- This plate rests on the top edge of a breaker's escutcheon and carries a 7.5 kg tool there.
- Datum: the line of its two clamp bolts, on the underside. x from the centre, y toward the door.
- Frame flange, 5 mm thick, under its front part as far as y 30, give or take the 10 mm by which this plate slides along it: M6 clamp bolts at x ±40, y 0. Two 6 mm pins at x 0, y −13 and +17 must stand 4 mm down into the flange's slot.
- Escutcheon under its rear part from y 51; the door is at y 73. It is hooked on by feel.
- Two side wings hang below, each on two M5 screws from above at y 60, x 50 and 66 at the narrowest. There an ear on each wing, beside this plate, meets its end at x ±86. Each wing must shift 15 mm outward and be clamped with the tool in place.
- A magnet mount stands on top, with M5 threads in its foot at x ±22, y 60.
- Each wing can put 36 N m about y into its joint.
- Indoor use; 60 a year.

Everything here locates on two parallel faces, so I mill it all over from 6061-T6, 172 × 105 × 12 mm, and anodise it. The wing's 36 N m across a section through the screw slot, 99.5 × 12 mm, averages about 15 MPa, so even a local peak has ample margin. The thickness also gives the pressed pins 12 mm of hold.

The wings' screws pass through slots 36 mm long and 5.5 mm wide: 16 mm between the screws, 15 mm of travel and the screw's own width. They open upward, so a key reaches the heads with the tool hanging.

The mount's screws come from below, just where the plate sits on the escutcheon. They are countersunk so that nothing stands proud of that seat. A 3 mm chamfer on the lower rear edge leads the plate on to the escutcheon, and the rear edge stops 3 mm short of the door.

CAD program (build123d, mm):

```python
"""Top plate. Rests on the escutcheon. The wings hang under its two slots, and are clamped from above with the tool in place.

The origin is the middle of the underside, 17.5 mm behind the line of the clamp bolts. The constants for places in y
count from the frame's front face, 52 mm ahead of that line.
"""

from build123d import *

CLEAR = {3: 3.4, 4: 4.5, 5: 5.5, 6: 6.6}  # clearance holes
PLATE_W = 172
BAR = 12
TOP_FRONT = 17
TOP_DEPTH = 105  # its rear, beyond the wings
TOP_Y = TOP_FRONT + TOP_DEPTH / 2
DEPTH_BOLT_X = 40
DEPTH_BOLT_Y = 52
GUIDE_PIN_D = 6
GUIDE_PIN_Y = (39, 69)
WING_Y = 106  # the wings' front face
ENTRY_CHAMFER = 3  # leads the wings and the top plate on to the escutcheon
WING_SCREW_X = (50, 66)
SPREAD_TRAVEL = 15  # of each wing, outward
MOUNT_SCREW_PITCH = 44
UP = (Align.CENTER, Align.CENTER, Align.MIN)
CSK = {3: 6.3, 5: 11.2}  # countersunk heads: ISO 7046 M3, ISO 10642 M5


def disc(d, z0, z1, at=((0, 0),), mode=Mode.ADD):
    """Round bosses, or holes, from z0 to z1."""
    with Locations(*[(*tuple(p)[:2], min(z0, z1)) for p in at]):
        Cylinder(d / 2, abs(z1 - z0), align=UP, mode=mode)


def bore(d, z0, z1, at=((0, 0),)):
    disc(d, z0, z1, at, Mode.SUBTRACT)


SCREW_LINE_Y = WING_Y + BAR / 2
MOUNT_SCREW_X = [-MOUNT_SCREW_PITCH / 2, MOUNT_SCREW_PITCH / 2]
DEPTH_HOLES = [(s * DEPTH_BOLT_X, DEPTH_BOLT_Y - TOP_Y) for s in (-1, 1)]
GUIDE_HOLES = [(0, y - TOP_Y) for y in GUIDE_PIN_Y]
MOUNT_HOLES = [(x, SCREW_LINE_Y - TOP_Y) for x in MOUNT_SCREW_X]
SPREAD_SLOTS = [(s * (sum(WING_SCREW_X) + SPREAD_TRAVEL) / 2, SCREW_LINE_Y - TOP_Y) for s in (-1, 1)]
SPREAD_SLOT_L = WING_SCREW_X[1] - WING_SCREW_X[0] + SPREAD_TRAVEL + 5

with BuildPart() as plate:
    Box(PLATE_W, TOP_DEPTH, BAR, align=UP)
    chamfer(plate.faces().sort_by(Axis.Z)[0].edges().sort_by(Axis.Y)[-1], ENTRY_CHAMFER)
    bore(CLEAR[6], 0, BAR, DEPTH_HOLES)
    bore(GUIDE_PIN_D, 0, BAR, GUIDE_HOLES)  # reamed
    with BuildSketch():
        with Locations(*SPREAD_SLOTS):
            SlotOverall(SPREAD_SLOT_L, CLEAR[5])
    extrude(amount=BAR, mode=Mode.SUBTRACT)
    with Locations(*[Plane((x, y, 0), z_dir=(0, 0, -1)) for x, y in MOUNT_HOLES]):
        CounterSinkHole(CLEAR[5] / 2, CSK[5] / 2, BAR, 90)

result = plate.part
```
